A silicone bellows finger is open along its gripping side. Your strip closes that side and keeps its length, so that air makes the finger bend instead of just growing longer.

Distances run down the finger from its holder's top, along its spine, which lies 4.5 mm behind the bellows' rim. The opening is 11.4 mm wide from 37.5 to 97 mm, and widens to 14.4 mm at seven narrow lobes. The finger is 22 mm wide and ends at 100.5 mm. Its root, from 26 to 37.5 mm, is solid but for a 3 mm air duct, 1.5 mm behind the plane of the rim, and can be slotted. The bellows' rim lies 2 mm below the finished gripping face, and will be recessed to suit your outline. The bellows is moulded in mid-curl and held straight for bonding, which makes its rim 4 mm longer.

The inside sees 0.95 bar. The strip curls through about 95° and back, half a million times, and fruit rests on its outer face, so it must be food-grade like the finger. 300 are needed each year.

It has to bend freely, refuse to stretch and bond to silicone. Food-grade silicone sheet with one ply of polyester fabric in its middle does all three. I laser-cut it flat, with the warp along the finger; it needs no mould.

The sheet is 2 mm thick, so it fills the step from rim to gripping face and puts the fabric 1 mm below the surface.

At 19 mm wide it overlaps the rim by 3.8 mm a side, and by 2.3 mm at the lobes. There the air loads the bond to about 0.095 × 7.2 / 2.3 = 0.3 MPa. It leaves 1.5 mm of the finger's own rubber outside each edge, which covers the cut fabric.

In the curled shell it lies from 27.5 to 99 mm, so rubber covers its lower end. Those 71.5 mm are measured on the spine. The fabric runs 5.5 mm inside the spine's curl of 31° (0.535 rad), so I cut the strip 71.5 − 5.5 × 0.535 = 68.6 mm long. Once the shell is held straight for bonding, the root's slot keeps about 6 mm of its top, glued on both faces, because the fabric's pull ends there.

CAD program (OpenSCAD, mm):

```openscad
// Strain limiter.

$fn = 96;

SPINE = 1.5;  // behind the holder's axis
SIDE = 6.5;
BANDS = 7;
BAND_PITCH = 9;
BAND_FIRST = 39;
BAND_S = [for (k = [0 : BANDS - 1]) BAND_FIRST + k * BAND_PITCH];
BAND_LAST = BAND_S[BANDS - 1];
ROOT_END = 34.5;
TIP = BAND_LAST + 7.5;
CURL = [[ROOT_END, BAND_S[4], 180], [BAND_S[4], BAND_LAST, 58]];  // from, to, radius of the spine as it grips
FLOOR = 4.5;
LIMITER_W = 19;
LIMITER_S = [27.5, TIP - 1.5];  // its upper end slides in a slot in the root: 10 deep as moulded, 6 deep once the shell is held straight for bonding
CURL_STEP = 0.75;  // length of a facet along the curled spine

// Turns the point p = [x, z] about the centre of a curl, as far as the curl has run at s
function curled(p, s, curl) =
    let (
        radius = curl[2],
        turn = min(max(s - curl[0], 0), curl[1] - curl[0]) / radius * 180 / PI,
        x = p[0] - radius,
        z = p[1]
    )
    [radius + x * cos(turn) - z * sin(turn), x * sin(turn) + z * cos(turn)];

// The point [x, z] at s down the finger, x from the spine toward the pad
function on_finger(s, x = 0) =
    [-SPINE, -min(s, ROOT_END)]
    + curled(curled([x, -max(s - BAND_LAST, 0)], s, CURL[1]), s, CURL[0]);

// Runs a strip down the finger: straight at both ends, curled between them
module along_spine(back, front, width, first, last) {
    stations = [first, for (s = [ROOT_END : CURL_STEP : BAND_LAST]) s, last];
    count = len(stations);
    rotate([90, 0, 0])
        linear_extrude(height = width, center = true)
            polygon([
                for (s = stations) on_finger(s, back),
                for (i = [1 : count]) on_finger(stations[count - i], front)
            ]);
}

// The pad: silicone sheet with one ply of polyester fabric in its middle, which bends without stretching or tiring
along_spine(FLOOR, SIDE, LIMITER_W, LIMITER_S[0], LIMITER_S[1]);
```
